- Limits a robot's elbow to ±152°. It turns with the outer arm; the inner arm carries the track that stops it.
- Datum: elbow axis; z = 0 is the reducer housing's face, z pointing to the inner arm; 0° is this part's middle.
- Held by four of the housing's M5 × 40 cap screws, at 66 mm radius and ±15° and ±45°. They pass 27 mm of housing and need 10 mm of thread beyond.
- Track: 15 mm wide on a 66.5 mm radius, floor at z = 20. At 152° the centre of its rounded end is 4.1° from 0°.
- A urethane tube, 15 mm bore and 2.5 mm wall, is stretched on as the bumper.
- Room: radius 55 to 74.5 mm; outside the track, up to z = 10.
- Load: 216 N m, the elbow drive's peak torque. At full speed the elbow turns at 564°/s, with a payload of 20 kg at 450 mm from its axis.
- Greasy, closed joint. 600 a year.

216 N m at 66.5 mm is 3.25 kN on the bumper, in a space under 20 mm wide. The dog is milled from C45 in one piece and zinc plated.

An 8 mm curved plate, 16 mm wide, spreads the load over all four screws. Their heads sink 5 mm into it and finish flush, 2 mm above the casting. The 3 mm left under each head gives the M5 × 40 screws their 10 mm of thread.

The finger is 8 mm across the track and 19.6 mm along it, so its long side resists the push. Even with the force at its tip, 10.5 mm up, bending stays under about 100 MPa. Its outline of 48 mm stretches the tube's 47 mm bore slightly, which holds the bumper on. With the bumper fitted, 1 mm stays free on the outer side of the track and 0.75 mm on the inner side, as the finger is straight and the track curved.

The dog holds the drive's push, but not a crash at full speed. The payload alone then brings 196 J. Stopped within the bumper's 2.5 mm, that is about 78 kN, 24 times the load above. It puts some 550 MPa of shear on the finger's 143 mm², which C45 does not bear. No other dog in this track would do: at 152°, only 12 mm lie between its middle and the track's end. Even rubber that filled them and gave way over all 12 mm would bring 16 kN, five times the load above, and leave no room for a finger. So the dog must not count as a safety limit: the robot's fence has to stand outside the arm's full reach, whatever the elbow's angle. That binds everyone who installs the robot, so the choice is the lead engineer's: the manual demands this fence, or the controller gets a safety-rated limit on the elbow's angle and speed. After a crash, the dog and its screws are replaced. The track's end, in cast aluminium, and the reducer's bearing take the same force. So the inner arm is replaced too if its track is dented or cracked, and the reducer if it runs rough or has play.

CAD program (build123d, mm):

```python
"""Stop dog. Turns with the outer arm on four of the reducer's screws; the J2 axis is its origin."""

import math
from collections import namedtuple
from build123d import *

ADD = Mode.ADD
CUT = Mode.SUBTRACT
CENTRE = [(0, 0)]


def both(points):
    """Each point and its twin across y = 0."""
    return [(p[0], side * p[1], *p[2:]) for p in points for side in (1, -1)]


def circle_of(count, diameter, start=0, x=0):
    """A bolt circle about (x, 0)."""
    turns = [math.radians(start + 360 * k / count) for k in range(count)]
    return [(x + diameter / 2 * math.cos(a), diameter / 2 * math.sin(a)) for a in turns]


CLEARANCE = {3: 3.4, 4: 4.5, 5: 5.5, 6: 6.6}  # ISO 273 medium
Reducer = namedtuple("Reducer", "size ratio od flange pilot pilot_h out height shaft bore end bolt bolts bolt_pcd out_pcd pulley_pcd")
J2_UNIT = Reducer(32, 50, 142, 27, 115, 9, 110, 45, 46, 36, 35, 5, 12, 132, 100, 41)
DOG_R, DOG_WIDTH, DOG_ANGLE, DOG_PLATE, DOG_SEAT = 64.5, 16, 47, 8, 3  # the J2 stop: a dog under the reducer's housing runs in a track in the elbow
FINGER_D = 8
FINGER_ANGLE = 5
FINGER_LENGTH = 10.5
TRACK_R = 66.5


def tangents(circles):
    """The direction of the outward normal on each straight of the outline."""
    pairs = zip(circles, circles[1:] + circles[:1])
    return [math.atan2(y1 - y0, x1 - x0) - math.acos((r0 - r1) / math.hypot(x1 - x0, y1 - y0)) for (x0, y0, r0), (x1, y1, r1) in pairs]


def outline(circles, inset=0, z=0):
    """The face inside a band drawn anticlockwise round circles (x, y, r), set in by inset."""
    def on(c, a):
        return c[0] + (c[2] - inset) * math.cos(a), c[1] + (c[2] - inset) * math.sin(a), z

    turns, edges = tangents(circles), []
    for k, circle in enumerate(circles):
        a, b = turns[k - 1], turns[k]
        edges.append(Edge.make_three_point_arc(on(circle, a), on(circle, a + (b - a) % math.tau / 2), on(circle, b)))
        edges.append(Edge.make_line(on(circle, b), on(circles[(k + 1) % len(circles)], b)))
    return Face(Wire(edges))


def prism(circles, z0, z1, inset=0, mode=ADD):
    extrude(outline(circles, inset, z0), z1 - z0, dir=(0, 0, 1), mode=mode)


def rounds(d, z0, z1, points=CENTRE, mode=ADD, on=Plane.XY):
    with Locations(*[on.location * Location((x, y, (z0 + z1) / 2)) for x, y in points]):
        Cylinder(d / 2, abs(z1 - z0), mode=mode)


def holes(d, z0, z1, points=CENTRE, on=Plane.XY):
    rounds(d, z0, z1, points, CUT, on)


def arc_slot(radius, start, end, width):
    """A slot along an arc about the origin, between two angles."""
    with BuildSketch(mode=Mode.PRIVATE) as slot_plan:
        SlotArc(Edge.make_circle(radius, start_angle=start, end_angle=end), width)
    return slot_plan.sketch


DOG_SCREWS = both(circle_of(J2_UNIT.bolts, J2_UNIT.bolt_pcd, 180 / J2_UNIT.bolts)[:2])
FINGER = [(x, y, FINGER_D / 2) for x, y in both(circle_of(1, 2 * TRACK_R, FINGER_ANGLE))]


def dog_plan():
    return arc_slot(DOG_R, -DOG_ANGLE, DOG_ANGLE, DOG_WIDTH)


with BuildPart() as dog:
    extrude(dog_plan(), DOG_PLATE, dir=(0, 0, 1))
    prism(FINGER, DOG_PLATE, DOG_PLATE + FINGER_LENGTH)
    holes(CLEARANCE[5], 0, DOG_SEAT, DOG_SCREWS)
    holes(9.5, DOG_SEAT, DOG_PLATE, DOG_SCREWS)

result = dog.part
```
